Small lamps on a quadcopter's arms let spectators follow it, and each row needs a cover that spreads the light and keeps grass off the board. The board, 35.5 x 3.6 x 0.8 mm, is stuck to the flank of an arm 6 mm thick, starting 35.75 mm from the body's centre. Lamps and solder joints stand up to 2 mm off the flank. A flat three-core lead, 2.7 mm wide and 0.9 mm thick, leaves at the inner end, toward the body. Tape wound round the arm begins at 74 mm. Glue holds the cover's rim to the flank, and on one of the four arms an antenna's cable tie, 2.5 mm wide, also goes round it. The cover sees propeller wash and the odd scrape, and 1,200 are made a year.

Light has to come through the wall, so I use natural PETG and keep the walls at 0.95 mm along the bar. It is printed from filament with the open side down. The roof then bridges only 4.1 mm and needs no supports.

The cover is a bar 38 mm long, 6 mm wide and 3.2 mm high. It matches the arm's flank and ends before the tape. The cavity is 36 mm long and 2.25 mm deep, which leaves the board 0.25 mm all round and its lamps 0.25 mm under the roof. A bar 3 mm high would leave the lamps only 0.05 mm, less than a printed bridge can sag.

A channel 3.2 mm wide at the inner end lets the lead out with 0.25 mm on each side, so the rim can sit flat on the arm. A channel of 1.8 mm would be 0.9 mm too narrow for the flat lead. That end also has a rounded lump, 9 mm long, 7.4 mm wide and 4.4 mm high. The outer long edges are rounded.

The part in CadQuery (millimetres):

```python
"""Light cover. x runs outward along the arm from the cover's inner end, 34.5 mm from the body's centre; z = 0 is the arm's flank."""

import cadquery as cq

PRINT_PLAY = 0.25
LIGHT_L = 38
LIGHT_W = 6
LIGHT_H = 3.2
LIGHT_WALL = 0.95
LIGHT_LUMP = (9, 7.4, 4.4)
STRIP_L = 35.5
STRIP_X = 1.25
LEAD_W = 2.7  # flat, three cores

start, inside = (False, True, False), LIGHT_W - 2 * LIGHT_WALL

lump = (
    cq.Workplane("XY")
    .box(*LIGHT_LUMP, centered=start)
    .edges("|Z").fillet(2.4)
    .faces(">Z").edges().fillet(2)
)
cover = (
    cq.Workplane("XY", origin=(LIGHT_LUMP[0] / 2, 0, 0))
    .box(LIGHT_L - LIGHT_LUMP[0] / 2, LIGHT_W, LIGHT_H, centered=start)
    .edges("|X and >Z").fillet(0.8)
    .union(lump)
)

# room for the strip and its solder joints
room = cq.Workplane("XY", origin=(STRIP_X - PRINT_PLAY, 0, 0)).box(
    STRIP_L + 2 * PRINT_PLAY, inside, LIGHT_H - LIGHT_WALL, centered=start
)
# Way out for the lead, cut from outside the rounded end
lead = cq.Workplane("XY").box(
    2 * STRIP_X, LEAD_W + 2 * PRINT_PLAY, LIGHT_H - LIGHT_WALL, centered=(True, True, False)
)

result = cover.cut(room).cut(lead)
```
